This case carries a triplex pump's crank, guides its crossheads and holds its head. Datum: shaft axis at mid-width; x forward, y along the shaft, z up; mm.

- Bearing housings, both sides: 152 spigots, y 128–175; 199 flanges outboard; M10 at x, z ±65.
- Crank webs sweep radius 73, rod bolts 96. The one-piece crank enters endways.
- Crossheads: 69.9 diameter, y 0, ±85, travelling x 115–259, fitted from behind.
- Oil seals: 72 × 10, from x 264. Drip sleeves, 72, continue to x 380; drips must drain. Oilers, 8, at x 362.
- Head, x 376: M16 at y ±129, z ±51 and y ±47, z 60; 10 mm dowels at y ±137, z 0.
- Rear cover, x −114: opening 284 × 210; M10 at y ±73, z ±116 and y ±154, z ±60.
- Rails, z −150: M16 at x −50, 270, y ±90.
- On top: M30 × 1.5 filler, M12 eye.

Two plungers push at once, 19.7 kN each. Splashed oil inside, wet outside; 300 yearly.

The crank, crossheads and bearings all lie at one height, so a split there would cut every important bore. I keep the case in one piece: the crank passes through the 152 mm side bores and the crossheads through the rear opening.

It is sand cast in aluminium A356, machined and painted. Cores form the crank chamber, the crosshead tunnels and the drip well. Most walls are 12 mm. The top and bottom walls alone, 2 × 272 × 12 mm, would carry 39.4 kN at about 6 MPa.

The crossheads run in 70 mm bores, with 15 mm of metal between neighbours. Each oil seal's 72 mm seat follows on the same axis, so both can be bored in one set-up. The tunnels are cored 3 mm small a side to leave stock.

Ahead of the seals, a separate well collects leakage and drains through a 20 mm hole at x 298. The floor falls toward the well's rear wall, so the hole stands there and cuts 2 mm into the wall's foot. At mid-well, x 315, it would leave water up to 3 mm deep behind it. Four feet reach down to the rails, and the outside has 1.5° of draft.

The part in CadQuery (millimetres):

```python
"""Crankcase."""

import math
import cadquery as cq

SPACING = 85
LINES = (-SPACING, 0, SPACING)
DRAFT, STOCK = 1.5, 3  # of the sand castings
LEAD_IN = 0.8  # at the mouth of each bore that an O-ring enters
DOWEL_TIGHT_D = 9.97
DOWEL_L = 24
DOWEL_Y = 137
DOWELS = [(-DOWEL_Y, 0), (DOWEL_Y, 0)]
CASE_REAR, CASE_FRONT, CASE_H, WALL = -114, 376, 117, 12
CROWN_X, CROWN_R = 30, 1430
TAIL_W, WAIST_W, NOSE_W, NOSE_X = 166, 136, 152, 272
RIB_T = 13
BOSS_R, BOSS_ROOT_R, BOSS_Y = 108, 114, 185
SIDE_BORE, RECESS_D, RECESS_Y = 152, 200, 175
COVER_SCREWS = [(65, 65), (-65, 65), (-65, -65), (65, -65)]
LUG_R, LUG_TIP = 15, -42
LUGS = [(y, z) for y in (-73, 73) for z in (-116, 116)]
REAR_SCREWS = LUGS + [(y, z) for y in (-154, 154) for z in (-60, 60)]
OPENING_W = 142
GUIDE_D, GUIDE_OUT, GUIDE_X = 70, 92, (135, 240)
BULKHEAD_X, WELL_END, MOUTH_R = (258, 288), 342, 41
DRIP_X, DRIP_D = 298, 20  # leakage drains here, at the low end of the well's floor
SEAL_BORE = 72
ROD_SEAL_X = 264
FOOT_Z, FOOT_Y, FOOT_X, FOOT_SIZE, SKIRT_Z = -150, 90, (-50, 270), 44, -139
FILLER_X, FILLER_Z, FILLER_BOSS, FILLER_M = 88, 121, 52, 30
EYE_X, EYE_Z, EYE_SEAT = 178, 107, 32
OILER_X, OILER_Z, OILER_D = 362, 82, 8
STUDS = [(-129, 51), (129, 51)]
CORNER_BOLTS = [(y, -z) for y, z in STUDS]
TOP_BOLTS = [(-47, 60), (47, 60)]
FLANGE_BOLTS = STUDS + CORNER_BOLTS + TOP_BOLTS
M10_DEPTH, M12_DEPTH, M16_DEPTH = 30, 28, 36  # tapped holes
CAP_NECK = 4
FLANGE_R = 22


def on_x(x, spots, way=1):
    """Places on a face across x at the spots (y, z), looking along x or against it."""
    return [cq.Location(cq.Plane((x, y, z), (0, way, 0), (way, 0, 0))) for y, z in spots]


def on_y(y, spots):
    """Places on both sides, at y and -y, at the spots (x, z), looking outward."""
    return [cq.Location(cq.Plane((x, side * y, z), (1, 0, 0), (0, side, 0))) for side in (-1, 1) for x, z in spots]


def on_z(spots):
    """Places at the points (x, y, z), looking up."""
    return [cq.Location(spot) for spot in spots]


def row(z):
    return [(y, z) for y in LINES]


def put(places, feature):
    """Copies of a feature, one at each place."""
    return feature.newObject([feature.val().moved(place) for place in places])


def disc(places, d, z0, z1):
    low, high = min(z0, z1), max(z0, z1)
    return put(places, cq.Workplane("XY", origin=(0, 0, low)).circle(d / 2).extrude(high - low))


def lead_in(places, d, z=0, size=LEAD_IN):
    """The cutter that chamfers the mouth, at z, of the bore d."""
    cutter = cq.Solid.makeCone(d / 2 - size, d / 2 + size, 2 * size, cq.Vector(0, 0, z - 2 * size))
    return put(places, cq.Workplane(obj=cutter))


def drafted(outline, z0, z1, angle=DRAFT):
    """An outline on the parting plane, drawn down to z0 and up to z1 with draft."""
    solid = cq.Workplane()
    if z0:
        solid = solid.placeSketch(outline).extrude(-z0, taper=angle).mirror("XY")
    if z1:
        upper = cq.Workplane().placeSketch(outline).extrude(z1, taper=angle)
        solid = solid.union(upper) if z0 else upper
    return solid


def slab(size, r, z0, z1, angle=DRAFT):
    """A drafted block, its corners rounded by r; a slot or a cone where r is half a side."""
    if 2 * r == max(size):
        outline = cq.Sketch().circle(r)
    elif 2 * r == min(size):
        outline = cq.Sketch().slot(max(size) - 2 * r, 2 * r, angle=90 * (size[1] > size[0]))
    elif r:
        outline = cq.Sketch().rect(*size).vertices().fillet(r)
    else:
        outline = cq.Sketch().rect(*size)
    return drafted(outline, z0, z1, angle)


def cone(r, z0, z1, angle=DRAFT):
    return slab((2 * r, 2 * r), r, z0, z1, angle)


def blend(casting, feature, r):
    """Joins a feature to a casting and fillets the seam that it leaves."""
    joined = casting.union(feature)
    old = cq.Compound.makeCompound(casting.edges().vals() + feature.edges().vals())

    def is_new(edge):
        if edge.Length() < 0.01:
            return False
        points = [edge.positionAt(t) for t in (0.4, 0.6)]
        return any(cq.Vertex.makeVertex(*p.toTuple()).distance(old) > 0.01 for p in points)

    seam = joined.edges().filter(is_new)
    try:
        return seam.fillet(r)
    except Exception:  # a run-out shorter than the radius can't hold the fillet
        return seam.filter(lambda e: e.Length() > r).fillet(r)


def trim(places):
    """Faces the casting: the blocks that take off all that stands beyond each place."""
    return put(places, cq.Workplane().box(600, 600, 40, centered=(True, True, False)))


def case_side(wall=0):
    """The crankcase seen from the side, drawn out along y."""
    top, r = CASE_H - wall, CROWN_R - wall
    (mid_x, mid_z), (end_x, end_z) = [
        (CROWN_X + r * math.cos(math.radians(a)), CASE_H - CROWN_R + r * math.sin(math.radians(a))) for a in (82, 74)
    ]
    return (
        cq.Workplane("XZ", origin=(0, 250, 0))
        .moveTo(-200, -top)
        .lineTo(-200, top)
        .lineTo(CROWN_X, top)
        .threePointArc((mid_x, mid_z), (end_x, end_z))
        .lineTo(end_x, -end_z)
        .threePointArc((mid_x, -mid_z), (CROWN_X, -top))
        .close()
        .extrude(500)
    )


def case_block(half_plan, edge_r, wall=0):
    """A length of the crankcase, or with wall of the room in it, from half of its plan."""
    points = [(x, -y) for x, y in half_plan] + half_plan[::-1]
    plan = cq.Sketch().polygon(points + points[:1])
    if len(half_plan) > 2:
        corners = cq.selectors.BoxSelector((half_plan[1][0] - 1, -300, -1), (half_plan[-2][0] + 1, 300, 1))
        plan = plan.vertices(corners).fillet(2 * edge_r)
    return (
        drafted(plan, -CASE_H - 1, CASE_H + 1)
        .intersect(case_side(wall))
        .edges()
        .filter(lambda e: abs(e.Center().y) > 90 and abs(e.Center().z) > 50 and abs(e.tangentAt(0.5).z) < 0.5)
        .fillet(edge_r)
    )


def bearing_boss():
    return (
        cq.Workplane("XZ")
        .moveTo(0, WAIST_W - 20)
        .lineTo(0, BOSS_Y + 10)
        .lineTo(BOSS_R - 1, BOSS_Y + 10)
        .lineTo(BOSS_ROOT_R - 2, WAIST_W + 8)
        .tangentArcPoint((BOSS_ROOT_R + 9, WAIST_W - 4), relative=False)
        .lineTo(BOSS_ROOT_R + 9, WAIST_W - 20)
        .close()
        .revolve(360, (0, 0, 0), (0, 1, 0))
    )


def screw_lug():
    return (
        cq.Workplane("XZ")
        .moveTo(0, CASE_REAR - 10)
        .lineTo(LUG_R, CASE_REAR - 10)
        .lineTo(LUG_R, -95)
        .tangentArcPoint((0, LUG_TIP), relative=False)
        .close()
        .revolve(360, (0, 0, 0), (0, 1, 0))
    )


def side_ribs():
    """The ribs at the shaft's height, from the bearing bosses to the nose."""
    points = [
        (NOSE_W - 0.5, 0),
        (NOSE_W - 1, RIB_T / 2 - 0.5),
        (WAIST_W + 0.2, RIB_T / 2 + 2),
        (WAIST_W - 2, RIB_T + 6),
        (WAIST_W - 5, RIB_T + 6),
        (WAIST_W - 5, 0),
    ]
    corners = cq.selectors.BoxSelector((WAIST_W - 1, 1, -1), (NOSE_W, RIB_T / 2 + 3, 1))
    half = cq.Sketch().polygon(points + points[:1]).vertices(corners).fillet(4)
    return (
        cq.Workplane("YZ", origin=(BOSS_R - 20, 0, 0))
        .placeSketch(half)
        .extrude(NOSE_X + 5 - BOSS_R + 20)
        .mirror("XY", union=True)
        .mirror("XZ", union=True)
    )


def case_casting():
    """The outside of the crankcase as cast, parted at the shaft's height."""
    rear, front = CASE_REAR - 2 * STOCK, CASE_FRONT + 2 * STOCK
    case = cq.Workplane().union(put(on_y(0, [(0, 0)]), bearing_boss())).intersect(case_side(0.3))
    case = case.union(case_block([(rear - 5, WAIST_W), (NOSE_X + 10, WAIST_W)], 12))
    case = blend(case, case_block([(rear - 5, TAIL_W), (-50, TAIL_W), (25, WAIST_W - 15)], 20), 8)
    case = case.union(case_block([(NOSE_X - 3, NOSE_W), (front + 5, NOSE_W)], FLANGE_R))
    case = case.union(side_ribs())
    case = case.union(put(on_x(0, LUGS), screw_lug()))
    for x, z, r in (FILLER_X, FILLER_Z + STOCK, FILLER_BOSS / 2), (EYE_X, EYE_Z + STOCK + 2, EYE_SEAT / 2 - 1):
        case = blend(case, put(on_z([(x, 0, z - 15)]), cone(r + 0.5, 0, 15, 2)), 3)
    oilers = on_z([(OILER_X - 20, y, OILER_Z - 15) for y in LINES])
    case = blend(case, put(oilers, slab((64, 24), 12, 0, 15, 5)), 3)
    feet = on_z([(x, y, -70) for x in FOOT_X for y in (-FOOT_Y, FOOT_Y)])
    case = blend(case, put(feet, slab((FOOT_SIZE + 4, FOOT_SIZE + 4), 5, FOOT_Z - STOCK + 70, 0)), 5)
    skirts = on_z([(sum(FOOT_X) / 2, side * (FOOT_Y + FOOT_SIZE / 2 - 6), -70) for side in (-1, 1)])
    case = case.union(put(skirts, slab((FOOT_X[1] - FOOT_X[0], 16), 0, SKIRT_Z + 70, 0)))
    bounds = slab((front - rear, 2 * BOSS_Y + 4 * STOCK), 0, -170, 170)
    return case.intersect(bounds.translate(((rear + front) / 2, 0, 0)))


def case_room():
    """The crank chamber, the crosshead tunnels and the drip well, as cored."""
    inner = WAIST_W - WALL
    guide = cone(GUIDE_OUT / 2 + 1, (GUIDE_X[0] - GUIDE_X[1]) / 2, (GUIDE_X[1] - GUIDE_X[0]) / 2)
    eye = cone(EYE_SEAT / 2, EYE_Z - CASE_H - M12_DEPTH - WALL, 0, 3)
    mouth = slab((2 * (SPACING + MOUTH_R + 1), 2 * (MOUTH_R + 1)), MOUTH_R + 1, 0, 90, 0.5)
    return (
        case_block([(CASE_REAR - 50, OPENING_W), (-95, OPENING_W), (-60, inner), (BULKHEAD_X[0], inner)], 10, WALL)
        .cut(put(on_x(sum(GUIDE_X) / 2, row(0)), guide))
        .cut(put(on_z([(EYE_X, 0, CASE_H)]), eye))
        .union(case_block([(BULKHEAD_X[1], NOSE_W - WALL - 2), (WELL_END, NOSE_W - WALL - 2)], 12, WALL))
        .union(disc(on_x(0, row(0)), GUIDE_D - 2 * STOCK, GUIDE_X[0] - 5, BULKHEAD_X[1] + 5))
        .union(put(on_x(WELL_END - 5, [(0, 0)]), mouth))
    )


case = case_casting().cut(case_room())
under = cq.Location((100, 0, FOOT_Z), (1, 0, 0), 180)
case = case.cut(trim([*on_x(CASE_FRONT, [(0, 0)]), *on_x(CASE_REAR, [(0, 0)], -1), *on_y(BOSS_Y, [(0, 0)]), under]))

sides = on_y(0, [(0, 0)])
case = (
    case.cut(disc(sides, SIDE_BORE, WAIST_W - WALL - 10, BOSS_Y))
    .cut(disc(sides, RECESS_D, RECESS_Y, BOSS_Y))
    .cut(lead_in(sides, SIDE_BORE, RECESS_Y))
)
case = case.cut(disc(on_y(RECESS_Y, COVER_SCREWS) + on_x(CASE_REAR, REAR_SCREWS, -1), 10, 0, -M10_DEPTH))

guides = on_x(0, row(0))
case = case.cut(disc(guides, GUIDE_D, GUIDE_X[0] - 1, ROD_SEAL_X))
case = case.cut(disc(guides, SEAL_BORE, ROD_SEAL_X, BULKHEAD_X[1] + 2))

soles = [cq.Location((x, y, FOOT_Z), (1, 0, 0), 180) for x in FOOT_X for y in (-FOOT_Y, FOOT_Y)]
case = case.cut(disc(on_x(CASE_FRONT, FLANGE_BOLTS) + soles, 16, 0, -M16_DEPTH))
case = case.cut(disc(on_x(CASE_FRONT, DOWELS), DOWEL_TIGHT_D, 0, -DOWEL_L / 2))

filler = on_z([(FILLER_X, 0, FILLER_Z)])
case = (
    case.cut(disc(filler, FILLER_BOSS + 5, 0, 10))
    .cut(disc(filler, FILLER_M + 2, 0, -CAP_NECK))
    .cut(disc(filler, FILLER_M, 0, -30))
    .cut(lead_in(filler, FILLER_M + 2))
)

eye = on_z([(EYE_X, 0, EYE_Z)])
case = case.cut(disc(eye, EYE_SEAT, 0, 10)).cut(disc(eye, 12, 0, -M12_DEPTH))

case = case.cut(disc(on_z([(OILER_X, y, 0) for y in LINES]), OILER_D, OILER_Z, 30))
case = case.cut(disc(on_z([(DRIP_X, 0, 0)]), DRIP_D, -50, -100))

result = case
```
